- Removable carrier for the cameras in a drone's nose. It goes in from the rear and must come out without unbonding anything.
- Payload 0.15 kg at 4 g: 5.9 N.
- Datum: body axis; x across, y to the rear.
- Two keel plates, 1.5 thick, inner faces x ±24, reach from y -26 to 20 here. Each has a slot 1.7 high and open to the rear: straight from y -12, with a round end that reaches y -12.85.
- A screwed cover closes the bay; its inside face is at y 45.2.
- Main camera above and video transmitter below, both centred at y -3, share four M2 screws on a 25.5 square. A cable joins them at the front.
- A second camera hangs below at y 30, on two M2 screws 9 apart, and looks to the rear.
- Yearly need: 60.

If the carrier works as a drawer, it needs no fasteners of its own. It is a 62 x 75 plate, routed from 1.5 phenolic laminate. That is ample for 5.9 N between supports about 50 apart.

Two slots, 1.7 wide and open to the front, straddle the keel plates while the plate enters their rear slots. The round ends of both slots meet, so neither needs a square corner. The rear edge lies at y 44.9, and the closed cover holds the drawer in with 0.3 of play.

Four 2.4 holes let one set of screws clamp the transmitter and camera from both faces. A 36 x 6 window in front passes their cable. Two rear windows save weight and leave a band 20 wide for the second camera's screws.

The part in build123d (millimetres):

```python
"""Nose bulkhead. The payload's drawer: it slides into the keel plates, and the back cover shuts it in."""

from build123d import *

LENS_Y = -3
BOARD_T = 1.5
SLOT_PLAY = 0.2
KEEL_X = 24
NOSE_BULKHEAD_Z = 668
LAP_Y = -12
CAMERA_HOLES = 25.5
VIDEO_H = 10
BELLY_Y = 30
BELLY_HOLES = 9
Z = Vector(0, 0, 1)
SIDES = (1, -1)
CUT = Mode.SUBTRACT


def seat(point, up, along=None):
    """The place of a screw or pin whose head points up."""
    return Plane(origin=point, z_dir=up, x_dir=along).location


CAMERA_SCREWS = [seat((a * CAMERA_HOLES / 2, LENS_Y + b * CAMERA_HOLES / 2, NOSE_BULKHEAD_Z - VIDEO_H), -Z) for a in SIDES for b in SIDES]
BELLY_SCREWS = [Pos(s * BELLY_HOLES / 2, BELLY_Y, NOSE_BULKHEAD_Z + BOARD_T) for s in SIDES]


def cut_outs(*windows, radius=4):
    """Lightening windows (x0, x1, y0, y1) in the sketch at hand."""
    for x0, x1, y0, y1 in windows:
        with Locations(((x0 + x1) / 2, (y0 + y1) / 2)):
            RectangleRounded(abs(x1 - x0), abs(y1 - y0), radius, mode=CUT)


def hole_pattern(points, d):
    with Locations(*points):
        Circle(d / 2, mode=CUT)


def routed_slots(*slots):
    """Slots (x0, x1, y0, y1) whose ends the cutter rounds beyond their length."""
    for x0, x1, y0, y1 in slots:
        w, h = abs(x1 - x0), abs(y1 - y0)
        with Locations(((x0 + x1) / 2, (y0 + y1) / 2)):
            SlotCenterToCenter(max(w, h), min(w, h), rotation=90 * (h > w), mode=CUT)


def keel_slots(y0, y1):
    return [(s * (KEEL_X - SLOT_PLAY / 2), s * (KEEL_X + BOARD_T + SLOT_PLAY / 2), y0, y1) for s in SIDES]


with BuildPart() as bulkhead:
    with BuildSketch():
        with Locations((0, 7.4)):
            RectangleRounded(2 * KEEL_X + 14, 75, 4)
        routed_slots(*keel_slots(-60, LAP_Y - 0.7))  # the round ends of both slots meet
        cut_outs((-8, 8, LENS_Y - 8, LENS_Y + 8), (-18, 18, -26.5, -20.5), *[(s * 10, s * 26, 16, 40) for s in SIDES], radius=2.9)
        hole_pattern([(p.position.X, p.position.Y) for p in (*CAMERA_SCREWS, *BELLY_SCREWS)], 2.4)
    extrude(amount=BOARD_T)

result = bulkhead.part
```
